A ball valve inside a steel nut has to let oil out of a hydraulic cylinder at about 890 bar, and this part is what the 2 mm ball shuts against. Heights are from the 6.35 mm edge of a 118° cone in the nut. Below it lies a 1/4-28 UNF hole, tapped 11 mm deep, through which the oil arrives; above it is a chamber of 7.4 mm diameter. A spring-loaded guide holds the ball down with 85 N through a 2.2 mm nose, and its wider flange comes down to 7.2 mm. Oil must not leak round the part, which is fitted from above. Each of 1,500 cylinders a year has one.

The spring's 85 N and the opening pressure settle the orifice: 85 / 89 MPa = 0.95 mm², a 1.1 mm hole. Its edge meets a hard ball again and again, so the seat is turned from 16MnCr5, case-hardened and lapped.

It screws into the nut. A cone under its head, from 6.35 to 7.2 mm, presses into the nut's softer cone and seals metal to metal, with no room needed for a ring. A 5.1 mm neck frees the thread from the head.

Above the orifice, a 2.6 mm pocket keeps the ball near the axis, and its conical floor leads it back after each opening. The head is 6.5 mm high, which stays 0.7 mm clear of the guide's flange. A 4 mm hexagon in its top takes the key, and leaves a way out for the oil. From below, a 2.5 mm inlet keeps the fine hole just over 2 mm long.

CAD program (FreeCAD, mm):

```python
"""Relief seat. The hard cone under its head coins itself into the nut, and seals metal to metal."""

from math import cos, radians, sin, tan
import FreeCAD as App
import Part
from FreeCAD import Vector

INCH = 25.4
EDGE = 0.5
DIP = tan(radians(31)) / 2  # depth of a 118 degree cone for each mm across
SEAT_THREAD = (6.35, INCH / 28)  # 1/4-28 UNF
SEAT_HEAD_D, SEAT_HEAD_L, SEAT_SHANK_L, SEAT_NECK_D, SEAT_NECK_L, SEAT_NECK_R = 7.2, 6.5, 9, 5.1, 1.6, 0.5
SEAT_AF, SEAT_KEY_L, CAGE_DEPTH, KEY_PILOT = 4, 2.8, 3.2, 0.1  # a key socket is drilled KEY_PILOT over its flats
ORIFICE_D = 1.1
POCKET_D = 2.6
POCKET_Z = 0.8
INLET_D, INLET_L = 2.5, 7
ORIFICE_Z = POCKET_Z - DIP * (POCKET_D - ORIFICE_D)


def half(*corners):
    """Half section about Z, from (diameter, z) corners."""
    points = [Vector(d / 2, 0, z) for d, z in corners]
    return Part.Face(Part.makePolygon(points + points[:1]))


shank, cage, cage_z = SEAT_THREAD[0], SEAT_AF + KEY_PILOT, SEAT_HEAD_L - CAGE_DEPTH

body = half(
    (0, -SEAT_SHANK_L), (shank - 2 * EDGE, -SEAT_SHANK_L), (shank, EDGE - SEAT_SHANK_L), (shank, -SEAT_NECK_L),
    (SEAT_NECK_D, -SEAT_NECK_L), (SEAT_NECK_D, 0), (shank, 0), (SEAT_HEAD_D, DIP * (SEAT_HEAD_D - shank)),
    (SEAT_HEAD_D, SEAT_HEAD_L), (0, SEAT_HEAD_L),
).revolve(Vector(0, 0, 0), Vector(0, 0, 1), 360)
neck_edges = [
    e for e in body.Edges
    if not e.Degenerated and isinstance(e.Curve, Part.Circle) and abs(2 * e.Curve.Radius - SEAT_NECK_D) < 0.01
]
body = body.makeFillet(SEAT_NECK_R, neck_edges)

bore = half(
    (0, -SEAT_SHANK_L), (INLET_D, -SEAT_SHANK_L), (INLET_D, INLET_L - SEAT_SHANK_L), (ORIFICE_D, INLET_L - SEAT_SHANK_L),
    (ORIFICE_D, ORIFICE_Z), (POCKET_D, POCKET_Z), (POCKET_D, cage_z - DIP * (cage - POCKET_D)), (cage, cage_z),
    (cage, SEAT_HEAD_L), (0, SEAT_HEAD_L),
).revolve(Vector(0, 0, 0), Vector(0, 0, 1), 360)

socket_r = SEAT_AF / cos(radians(30)) / 2
hexagon = [Vector(socket_r * cos(radians(a)), socket_r * sin(radians(a)), SEAT_HEAD_L) for a in range(0, 360, 60)]
socket = Part.Face(Part.makePolygon(hexagon + hexagon[:1])).extrude(Vector(0, 0, -SEAT_KEY_L))

result = body.cut(bore).cut(socket)
Part.show(result)
```
